Please design the side wire of the oven's welded wire shelf. Each shelf has two, and there are two shelves, so we need 4,000 a year.

Distances run rearward from the wire's front end, with the shelf pushed in. Two upright rails of 1 mm sheet carry the wire on their edges at 46 and 316 mm, in notches 12 mm wide and 19 mm high. Four 6 mm cross bars lie on top of the wire at 3.5, 118.5, 233.5 and 348.5 mm and pass through the same notches. The chamber's rear wall is at 381 mm.

The shelf should slide freely for 36 mm, catch there, and come right out on a firmer pull. It must find its notches easily on the way back.

A shelf carries 150 N, so each wire takes 75 N. The air reaches 250 °C and holds water vapour.

The wire is drawn 304, 6 mm thick, bent at its rear end only. With its 75 N spread between the rails, the moment is 75 × 270 / 8 = 2,530 N·mm, or 119 MPa. In 5 mm wire that would be 206 MPa. The cross bars' welds soften the wire, and soft 304 yields at about 120 MPa at 250 °C. At the worst placed weld, 82.5 mm from the rear rail, the moment is 75 / 270 × 82.5 × 187.5 / 2 = 2,150 N·mm. That is 101 MPa in 6 mm wire, which holds, but 175 MPa in 5 mm wire, which would bend.

The catch must meet the rear rail after 36 mm, so the wire is straight up to 316 + 36 = 352 mm. There it turns down at 25° into a dip 2.6 mm deep. With the shelf drawn out, the rear rails carry 150 × 94 / 270 = 52 N. Climbing the slope then takes 52 × tan 25° = 24 N plus friction, which a hand notices and can overcome. Wire and bar are 12 mm high together, so the notch has room for this lift.

Behind the dip the wire rises at a gentler 15°. Its nose ends 1.5 mm above the straight part and so rides over the notch floor on the way in. It stops 2 mm short of the rear wall.

The part in CadQuery (millimetres):

```python
"""Shelf side. The origin is on the wire's axis, 176 mm behind its front end; y runs rearward and z up."""

import math

import cadquery as cq

ROD_D = 6
SHELF_D = 352
KINK_R, KINK = 9, [(7.5, -25), (18, 15)]  # length and slope of the side wire's catch and nose


def side_wire():
    """Behind the last cross bar the wire dips, to catch on the rear rail, and rises to a nose that rides into the notches."""
    points = [cq.Vector(0, -SHELF_D / 2, 0), cq.Vector(0, SHELF_D / 2 + 2, 0)]
    for length, slope in KINK:
        a = math.radians(slope)
        points.append(points[-1] + cq.Vector(0, length * math.cos(a), length * math.sin(a)))
    return points


path = cq.Wire.makePolygon(side_wire()).fillet(KINK_R)
wire = cq.Workplane("XZ", origin=(0, -SHELF_D / 2, 0)).circle(ROD_D / 2).sweep(path)

result = wire
```
